- Closes the top of an outrunner motor's spinning bell and carries a drone propeller.
- Heights from the motor's foot, on its axis.
- Steel ring: bore 16.8, outside 18.4, top edge at 13.0.
- Twelve magnets inside the ring, each 3.2 wide and 1.2 thick, from 5.5 to 11.5. They must be evenly spaced.
- Shaft: ground to 2.014 to 2.020, with a collar whose upper face is at 12.4. It enters from below.
- Propeller: sits at 16.0; two M2 screws, 5 apart, reach 3 mm down.
- Stator coils below: top at 12.6, inner radius 4.3. They need cooling air.
- Up to 60,500 rpm, 0.05 N m, 4 N of thrust pulling the part off the shaft, about 44 N in a crash.
- 12,000 a year.

At 60,500 rpm, concentricity decides. Outside, spigot and shaft bore are turned in one chucking, from aluminium 7075-T6 for low weight and strong threads.

The bore is reamed to 2 H6. On the given shaft that is 0.008 to 0.020 tight, a drive fit, and it alone resists the thrust. The spigot is 16.84, a 0.04 press in the steel ring, and a rim stops it on the ring's edge. The spigot's end is milled into a comb with 3.3 slots, which space the 3.2 magnets to 0.1.

The hub is 7.8 across, 0.4 clear of the coils, and reaches down to the shaft's collar. The ceiling is at 13.2, 0.6 above the coils. Six curved windows let air through and leave spokes about 1.5 wide.

Two M2 threads go right through the 3.6 hub. They carry the torque: 0.05 / (2 x 0.0025) = 10 N each. The shaft then only centres the propeller.

CAD program (CadQuery, mm):

```python
"""Bell cap. Its spigot is pressed into the flux ring up to the rim, and ends in a comb that spaces the magnets; their epoxy bonds them to both."""

import math

import cadquery as cq

STATOR_H = 6
STATOR_Z = 5.5
STATOR_TOP = STATOR_Z + STATOR_H
BELL_D, BELL_BORE, BELL_Z, BELL_H = 18.4, 16.8, 4.5, 8.5
POLES = 12
MAGNET_W = 3.2
SPIGOT_PRESS = 0.04
COMB_H = 1.2
COMB_PLAY = 0.1
CAP_BORE, CAP_CEILING, CAP_RIM_Z, CAP_CONE_Z, CAP_TOP = 15.1, 13.2, 14.2, 15.4, 16
CAP_HUB_D, CAP_SEAT_D, CAP_HUB_Z = 7.8, 8.6, 12.4
CAP_WINDOWS, CAP_WINDOW_R, CAP_WINDOW_W, CAP_WINDOW_ARC = 6, 6.1, 2.5, 22
SHAFT_D = 2
LEAD_IN = 0.2
PROP_SCREWS = 5


def turned(*points):
    """A half section (radius, height), for a revolve about z."""
    return cq.Workplane("XZ").polyline(points).close()


def cap_window():
    inner, outer = CAP_WINDOW_R - CAP_WINDOW_W / 2, CAP_WINDOW_R + CAP_WINDOW_W / 2
    c, s = math.cos(math.radians(CAP_WINDOW_ARC / 2)), math.sin(math.radians(CAP_WINDOW_ARC / 2))
    return (
        cq.Workplane("XY", origin=(0, 0, CAP_HUB_Z))
        .moveTo(inner * c, -inner * s)
        .threePointArc((inner, 0), (inner * c, inner * s))
        .tangentArcPoint((outer * c, outer * s), relative=False)
        .threePointArc((outer, 0), (outer * c, -outer * s))
        .tangentArcPoint((inner * c, -inner * s), relative=False)
        .close()
        .extrude(CAP_TOP - CAP_HUB_Z)
    )


shaft, spigot, rim, comb = SHAFT_D / 2, (BELL_BORE + SPIGOT_PRESS) / 2, BELL_Z + BELL_H, STATOR_TOP - COMB_H
cap = turned((shaft, CAP_HUB_Z + LEAD_IN), (shaft + LEAD_IN, CAP_HUB_Z), (CAP_HUB_D / 2, CAP_HUB_Z), (CAP_HUB_D / 2, CAP_CEILING),
             (CAP_BORE / 2, CAP_CEILING), (CAP_BORE / 2, comb), (spigot, comb), (spigot, rim), (BELL_D / 2, rim), (BELL_D / 2, CAP_RIM_Z - 0.4),
             (BELL_D / 2 - 0.4, CAP_RIM_Z), (CAP_SEAT_D / 2 + 0.6, CAP_CONE_Z), (CAP_SEAT_D / 2, CAP_TOP), (shaft, CAP_TOP)).revolve(360, (0, 0, 0), (0, 1, 0))
cap = cap.cut(
    cq.Workplane("XY", origin=(0, 0, comb))
    .polarArray(spigot, 0, 360, POLES)
    .rect(3, MAGNET_W + COMB_PLAY)
    .extrude(COMB_H)
)
window = cap_window()
for i in range(CAP_WINDOWS):
    cap = cap.cut(window.rotate((0, 0, 0), (0, 0, 1), i * 360 / CAP_WINDOWS))
cap = cap.cut(
    cq.Workplane("XY")
    .pushPoints([(0, -PROP_SCREWS / 2), (0, PROP_SCREWS / 2)])
    .circle(1)  # M2, for the propeller
    .extrude(CAP_TOP)
)

result = cap
```
